Design the lower of the two hub plates of an eight-rotor spraying drone; 200 a year. Datum: hub centre, y to the tail.

- Eight arm brackets stand on it, at 22.5 degrees and every 45. Each takes M3 screws at radius 182 and 203, 22.55 either side of the arm's line. Other parts pass the plate's edge from radius 210 there.
- Lift pulls each bracket outward with 720 N.
- Posts to the upper plate: M3 at (±92, ±60).
- Leg clamps below: M4 at (±100, ±106) and (±100, ±134), 206 N up on each clamp in a hard landing.
- Tank, 10 kg of liquid, three times that in a hard landing: M5 at (±114, ±33) and (±56, ±100).
- Fuse: M3 at (±24, -103).
- Circuit boards, 6 mm above: (±30, ±30), (±37, 92) and (±37, 134).
- Leads go down at the tail, within 26 of the centre line at y 156.

It meets spray and rain.

Every neighbour meets a flat face, so this is a flat sheet, laser-cut from 6061-T6 and painted. At 200 a year there is no tool to pay off, and all holes come in one cut, true to each other.

The pull of 720 N spreads over four M3 screws. At 2 mm thickness that is 180 / (3 x 2) = 30 MPa on each hole, which is low for this alloy.

The outline is a star: eight lobes 54 wide reach radius 209, just inside the parts that pass at 210. Between the arms the edge draws in to 184, where nothing needs support. How far the plate bends in a hard landing is to be tested.

Clearance holes are 3.4, 4.5 and 5.5 for M3, M4 and M5. The board positions are 4.2 holes for pressed-in standoffs, so the boards can be screwed down from above. A 24 x 64 window at the tail passes the leads; three more like it lie at the sides and nose. The middle stays closed under the boards, against spray from below.

The part in build123d (millimetres):

```python
"""Lower plate."""

import math
from build123d import *

CUT = Mode.SUBTRACT
SIDES = (1, -1)
CLEAR = {2.5: 2.9, 3: 3.4, 4: 4.5, 5: 5.5}
ARMS = 8
FIRST_ARM = -112.5  # this arm and the next are red, and mark the nose
PLATE_T = 2
NOTCH_R, LOBE_W, LOBE_FILLET = 184, 54, 15
LOWER_LOBE_R = 209
LOWER_WINDOW, LOWER_WINDOW_AT = (24, 64), 156
POST_X, POST_Y = 92, 60  # standoffs between the plates
CLINCH_HOLE = 4.2
BRACKET_W = 52
BRACKET_GAP = 38.2
CHEEK_Y = (BRACKET_W + BRACKET_GAP) / 4
LOWER_SCREWS_X = (182, 203)
HOOP_Y = 120
SADDLE_SCREW = 14
SADDLE_X = 100
SIDE_HANGER = (114, 33)
END_HANGER = (56, 100)
BOARD_SCREW = 30
DRIVER_Y = 113
DRIVER_SCREW = (37, 21)
FUSE_SCREW = 24
FUSE_Y = -103


def corners(x, y):
    return [(a * x, b * y) for a in SIDES for b in SIDES]


SADDLE_SCREWS = [(x, y + s * SADDLE_SCREW) for x, y in corners(SADDLE_X, HOOP_Y) for s in SIDES]
DRIVER_SCREWS = [(x, DRIVER_Y + y) for x, y in corners(*DRIVER_SCREW)]
BOARD_SCREWS = corners(BOARD_SCREW, BOARD_SCREW)
FUSE_SCREWS = [(s * FUSE_SCREW, FUSE_Y) for s in SIDES]
HANGERS = corners(*SIDE_HANGER) + corners(*END_HANGER)


def star(lobe_r):
    """A hub plate's outline, with a lobe for each arm."""
    with BuildSketch() as outline:
        RegularPolygon(NOTCH_R, ARMS, major_radius=False, rotation=FIRST_ARM)
        with PolarLocations(lobe_r - 20, ARMS, FIRST_ARM):
            Rectangle(40, LOBE_W)
            Rectangle(40, LOBE_W, align=(Align.MAX, Align.CENTER))
        fillet([v for v in outline.vertices() if math.hypot(v.X, v.Y) < lobe_r], LOBE_FILLET)
        fillet([v for v in outline.vertices() if math.hypot(v.X, v.Y) > lobe_r], 3)
    return outline.sketch


with BuildPart() as plate:
    extrude(star(LOWER_LOBE_R), PLATE_T)
    with BuildSketch():
        with PolarLocations(LOWER_WINDOW_AT, 4):
            RectangleRounded(*LOWER_WINDOW, 8)
        with PolarLocations(0, ARMS, FIRST_ARM), Locations([(x, s * CHEEK_Y) for x in LOWER_SCREWS_X for s in SIDES]):
            Circle(CLEAR[3] / 2)
        with Locations(corners(POST_X, POST_Y) + FUSE_SCREWS):
            Circle(CLEAR[3] / 2)
        with Locations(SADDLE_SCREWS):
            Circle(CLEAR[4] / 2)
        with Locations(HANGERS):
            Circle(CLEAR[5] / 2)
        with Locations(BOARD_SCREWS + DRIVER_SCREWS):
            Circle(CLINCH_HOLE / 2)
    extrude(amount=PLATE_T, mode=CUT)

result = plate.part
```
